A hydraulic cylinder's rod eye hangs on this pin between two lugs and pushes with 188 kN at rated load, or 246 when the relief valve opens. From the first lug's outer face, the lugs lie at 0 to 40 and 126 to 166, bored 60 H7. The eye's spherical bearing, 60 in bore and 44 wide, is centred at 83. A keeper plate 8 mm thick is bolted on the first lug's face, its edge 22 from the pin's axis, and must stop the pin from turning and sliding. The eye swings slowly, in dust. 40 a year.

Bending governs. Each lug takes half the push, so the moment is 94 kN x (63 - 11) mm = 4.9 kN·m. On a 60 mm pin that is 230 MPa at rated load and 302 at relief. Mild steel would yield, so I use 42CrMo4, induction hardened and ground, because the pin also has to slide in and out without scoring.

It is ground to 59.97 for a slip fit in the lugs and the bearing. It is 191 long: 20 stands out on the keeper's side and 5 beyond the far lug. Both ends have 3 mm chamfers to lead it in.

The keeper drops into a flat-bottomed slot 8.5 wide and 8.25 deep. The slot lies outside the lug, where the pin carries no bending.

The model, in CadQuery:

```python
"""Rod pin."""

import cadquery as cq

lug_t = 40
rod_lug_pitch = 126
pin_d = 60
pin_tail = 20
pin_nose = 5
pin_chamfer = 3
pin_fillet = 0.5
keeper_t = 8
keeper_bite = 8
keeper_play = 0.25
slip_play = 0.03

rod_pin_reach = rod_lug_pitch + lug_t + pin_nose
d = pin_d
reach = rod_pin_reach
play = slip_play

bar = (
    cq.Workplane("XY", origin=(0, 0, -pin_tail))
    .circle((d - play) / 2)
    .extrude(pin_tail + reach)
    .faces("<Z or >Z")
    .edges()
    .chamfer(pin_chamfer)
)

keeper_slot = (
    cq.Workplane("XY")
    .box(d, 2 * d, keeper_t + 2 * keeper_play, centered=(False, True, False))
    .edges("|Y")
    .fillet(pin_fillet)
    .translate((d / 2 - keeper_bite - keeper_play, 0, -keeper_t - keeper_play))
)

result = bar.cut(keeper_slot)
```
